- Carries the rings of a finger guard and fixes them to the front of a 92 mm fan. Each guard has two of these wires, one the other turned half round.
- Datum: centre of the fan's front face.
- Fixing points: rivets with 4 mm shanks and 7.5 mm heads, at x = ±41.25, y = ±41.25 mm. Each wire serves two neighbouring corners.
- Six rings of 1.6 mm wire lie with their centrelines 2.8 mm forward, at radii from 8 to 44.5 mm in steps of 7.3 mm. All are welded to both wires.
- A finger may push on the centre with 30 N, shared by the two wires.
- Openings: 8 mm at most.
- 100,000 a year.

Two straight diagonals would collide at the centre. Bent as a V with a 7 mm radius, each wire turns back before the axis, and the pair passes with 4.2 mm between them. Both then lie in one plane in front of the rings, so a single part serves twice and every weld is at the same height.

Outside the last ring, two 45° kinks bring the wire down 3.57 mm to the fan's face. Each end closes into an eye with a 4.4 mm opening, which takes the rivet's shank and lies under its head.

The wire is 1.6 mm hard-drawn C10C: low in carbon for welding, and chromed with the finished guard. With 30 N at the centre, each of four legs carries 7.5 N over 58 mm. Held at both ends, it sees 7.5 × 58 / 2 / 0.40 = 540 MPa. That is close to the wire's limit, so a push test must confirm it.

The part in OpenSCAD (millimetres):

```openscad
// Guard wire. Here z = 0 is the centreline of the eyes, 0.8 mm in front of the fan's face.

$fn = 96;

FAN_HOLES = 82.5;
WIRE_D = 1.6;
RING_LIFT = 2;
WELD_SET = 0.03;
VEE_R = 7;
EYE_R = 3;
EYE_IN = 60;
EYE_ANGLE = 295;
KINK_R = 2.4;
KINK_ANGLE = 45;
KINK_RUN = 0.3;
VEE_LIFT = RING_LIFT + WIRE_D - WELD_SET;
VEE_START = [0, VEE_R * (sqrt(2) - 1), VEE_LIFT];
eps = 0.01;

// Half the wire, from the middle of the V's bend to the end of an eye: [feed, turn, bend, radius].
function vee_moves() =
    let (
        rise = (VEE_LIFT - 2 * KINK_R * (1 - cos(KINK_ANGLE))) / sin(KINK_ANGLE),
        kink = 2 * KINK_R * sin(KINK_ANGLE) + rise * cos(KINK_ANGLE),
        leg = FAN_HOLES / sqrt(2) - VEE_R - kink - KINK_RUN - 2 * EYE_R * sin(EYE_IN)
    )
    [
        [0, 0, 45, VEE_R],
        [leg, -90, KINK_ANGLE, KINK_R],
        [rise, 180, KINK_ANGLE, KINK_R],
        [KINK_RUN, -90, EYE_IN, EYE_R],
        [0, 180, EYE_ANGLE, EYE_R]
    ];

// Wire that heads along +x and bends toward +y, from move i on.
module bent_wire(moves, i = 0) {
    if (i < len(moves)) {
        feed = moves[i][0];
        turn = moves[i][1];
        bend = moves[i][2];
        r = moves[i][3];

        // The straight runs eps into the bends at both ends.
        translate([-eps, 0, 0])
            rotate([0, 90, 0])
                cylinder(d = WIRE_D, h = feed + 2 * eps);

        translate([feed, 0, 0])
            rotate([turn, 0, 0]) {
                translate([0, r, 0])
                    rotate([0, 0, -90])
                        rotate_extrude(angle = bend)
                            translate([r, 0])
                                circle(d = WIRE_D);

                translate([r * sin(bend), r * (1 - cos(bend)), 0])
                    rotate([0, 0, bend])
                        bent_wire(moves, i + 1);
            }
    }
}

module wire() {
    for (side = [0, 1])
        mirror([side, 0, 0])
            translate(VEE_START)
                bent_wire(vee_moves());
}

wire();
```
